- Closes the right side of the gearbox in a toy puppy's head.
- Datum: cam shaft axis at the motor's end plane. Sizes in mm: forward, up; outward is to the right.
- Cam shaft: 4.4 journal. Its crank sweeps a 5.5 radius from 1.4 outward.
- Motor: at -3, +22.5; can 10 fore and aft, 12 high; 4 mm end boss; solder tags 4.2 above and below.
- Case posts with screw pilots: at -10.7, +26 and -10, -11, ending at the plane.
- Two 2 mm pins, 20 long, end nominally at the plane: +23, -12.5 and -5.5, -9.5. A lever hub on the first stops 2.0 inside.
- Head shell: a 4.2 notch round the first pin's axis, open to the rear, from 0.3 to 1.6 inside, holds the gearbox by a boss.
- Eye frame: a screw boss ends at +11.2, -0.5, 13 outward. The frame's back is at +14.55; at +11 up it needs backing against a 50 N poke.
- Four 0.7 mm leads pass at -3.5, +12.
- 100,000 a year; no side cores.

Nearly all the neighbours end at one plane, so a flat ABS plate against it can locate them all. It is 1.2 mm thick, which leaves 0.2 mm before the crank. Arms run only to the points that need holding.

The cam shaft runs in a 4.6 mm hole. The motor's boss sits in a 4.1 mm hole, between two short jaws that stop the can turning, and its tags pass through slots. Two bosses stand 1.8 mm inward for the pins, clear of the lever hub. Their holes go 0.3 mm past the plane to allow for pin length. The front boss is 4 mm across, to sit in the head shell's notch.

A lug with gussets reaches out to the eye frame's boss. Its screw notch is open at the edge, so no side core is needed. Higher up, the plate ends in a nose 0.3 mm behind the frame. It takes a poke edge-on: behind its rounded tip, 50 N over 4 x 1.2 mm is about 10 MPa.

Two pins on the outside clip the leads. The tool parts on the plane, but steps 0.5 mm outward under the gussets' front corners, which overhang the plate by up to 0.7 mm.

The part in CadQuery (millimetres):

```python
"""Head motor bracket. X points backward, Y up and Z to the left, so outward is -Z. The brief's datum is at (-31.5, 100.5, -10)."""

import math
import cadquery as cq

THIN = 1.2
DRAFT = 1.0
RIB_DRAFT = 0.6
BOSS = 4.2
CLEAR = 2.3
PLAY = 0.2
SLIP = 0.05
EYE = (10.7, -48.3, 116.6)  # centre of the left eyeball: to the left, backward, up
FRAME_Y = EYE[1] + 0.85
FRAME_T = 1.4
FRAME_LUG = (23, 100)
LUG_Y, LUG_T = -42.7, 1.5
EYE_PROP_Z, EYE_PROP_R, EYE_PROP_GAP = 111.5, 2, 0.3  # the bracket's nose behind the right eye; the gear case stands behind the left one
JAW_HINGE = (-54.5, 88)
SPRING_PIN = (-26, 91)
THIN_WIRE = 0.7
CLIP_PIN = 1.6
LEVER_PIN_ROOM = 0.3  # at each end, for the length tolerance of an ISO 2338 pin
AXLE = 2
LEVER_BOSS = 1.8
CLUTCH_HUB = 4.4
HEAD_BOX = dict(face=10, out=(-31.5, 100.5), motor=(-28.5, 123), can=(12, 10, 20), boss=4, posts=[(-20.8, 126.5), (-21.5, 89.5)])
BRACKET_CLIP = (-28, 112.5)


def polar(start, length, angle):
    return start[0] + length * math.cos(math.radians(angle)), start[1] + length * math.sin(math.radians(angle))


def heading(a, b):
    return math.degrees(math.atan2(b[1] - a[1], b[0] - a[0]))


def post(at, z0, z1, d, draft=0.0):
    """A round peg or hole from z0 to z1: d across at z1, and wider toward z0 by its draft."""
    height, start, way = abs(z1 - z0), cq.Vector(*at, z0), cq.Vector(0, 0, math.copysign(1, z1 - z0))
    if not draft:
        return cq.Solid.makeCylinder(d / 2, height, start, way)
    return cq.Solid.makeCone(d / 2 + height * math.tan(math.radians(draft)), d / 2, height, start, way)


def bar(a, b, ra, rb):
    """A flat plate round two circles."""
    way, lean = heading(a, b), math.degrees(math.acos((ra - rb) / math.dist(a, b)))
    a1, a2, b1, b2 = polar(a, ra, way + lean), polar(a, ra, way - lean), polar(b, rb, way + lean), polar(b, rb, way - lean)
    return (
        cq.Workplane("XY", origin=(0, 0, face))
        .moveTo(*a1)
        .threePointArc(polar(a, -ra, way), a2)
        .lineTo(*b2)
        .threePointArc(polar(b, rb, way), b1)
        .close()
        .extrude(-THIN)
    )


def forked_lug(z0, z1, screw, x, y):
    """A flat lug along Z with a notch for a screw; x and y are its sizes in the drawing's plane."""
    height = z0 - z1
    grow = 2 * height * math.tan(math.radians(RIB_DRAFT))
    root = cq.Plane(origin=(sum(x) / 2, sum(y) / 2, z0), xDir=(1, 0, 0), normal=(0, 0, -1))
    lug = cq.Workplane(root).rect(x[1] - x[0] + grow, y[1] - y[0] + grow).extrude(height, taper=RIB_DRAFT)
    notch = (
        cq.Workplane("YZ", origin=(sum(x) / 2, 0, 0))
        .center(screw[0], screw[1] - 4.5)
        .slot2D(9 + CLEAR, CLEAR, 90)
        .extrude(3, both=True)
    )
    return lug.cut(notch)


box, (x, z) = HEAD_BOX, FRAME_LUG
face, knee, prop = -box["face"], (LUG_Y + 1.5, z), (FRAME_Y + FRAME_T + EYE_PROP_GAP + EYE_PROP_R, EYE_PROP_Z)

part = bar(box["out"], box["motor"], 5, 6.5)
for arm in (
    bar(box["posts"][0], box["motor"], 2.3, 5),
    bar(box["posts"][1], box["out"], 2.3, 5),
    bar(SPRING_PIN, box["out"], 2.6, 4),
    bar(knee, box["out"], 3.8, 5),
    bar(JAW_HINGE, (-41, 91), 2.7, 2.8),
    bar((-41, 91), box["out"], 2.8, 4.5),
    bar(prop, (box["out"][0], EYE_PROP_Z), EYE_PROP_R, 5),  # backs the eye frame when a finger pokes the eye
):
    part = part.union(arm)

tags = (  # for the motor's solder tags
    cq.Workplane("XY", origin=(0, 0, face))
    .pushPoints([polar(box["motor"], 4.2, angle) for angle in (90, 270)])
    .rect(3, 1.8)
    .extrude(-THIN)
)
part = part.cut(tags)

part = part.union(forked_lug(face - 0.5, -x - 2.2, (z, -x), (LUG_Y + 0.02, LUG_Y + LUG_T), (z - 3, z + 3)))

# Before and along both edges of the lug
plate, end = face - 0.5, 2.6 - x
corners = [(LUG_Y + 0.5, plate), (LUG_Y - 1.7, plate), (LUG_Y + 0.1, end), (LUG_Y + 0.5, end)]
for side in (1, -1):
    part = part.union(cq.Workplane("XZ", origin=(0, z + side * 2.4, 0)).polyline(corners).close().extrude(0.5, both=True))

# Two pins on the bracket's side, between which upright leads are pressed in
for side in (1, -1):
    at = (BRACKET_CLIP[0] + side * (2 * THIN_WIRE + CLIP_PIN) / 2, BRACKET_CLIP[1])
    part = part.union(post(at, face - THIN + 0.5, face - THIN - 4, CLIP_PIN - 0.1, RIB_DRAFT))

near, far = box["can"][1] / 2 + 0.05, box["can"][1] / 2 + 1.2
part = part.union(
    cq.Workplane("XY", origin=(*box["motor"], face))
    .pushPoints([(side * (near + far) / 2, 0) for side in (1, -1)])
    .rect(far - near, 3.6)
    .extrude(2.5)
)

part = part.cut(post(box["out"], face, face - 2, CLUTCH_HUB + PLAY)).cut(post(box["motor"], face, face - 2, box["boss"] + 0.1))
for at in box["posts"]:
    part = part.cut(post(at, face, face - 2, CLEAR))

# The levers' hinge pin and the springs' pin lie trapped between these
mouth = face + LEVER_BOSS
for at in (JAW_HINGE, SPRING_PIN):
    part = part.union(post(at, face, mouth, BOSS - 0.2, DRAFT))
    part = part.cut(post(at, mouth, mouth - LEVER_BOSS - LEVER_PIN_ROOM, AXLE + SLIP))
    part = part.cut(post(at, mouth + 0.05, mouth - 0.3, AXLE + SLIP - 0.05, 35))  # lead-in

result = part
```
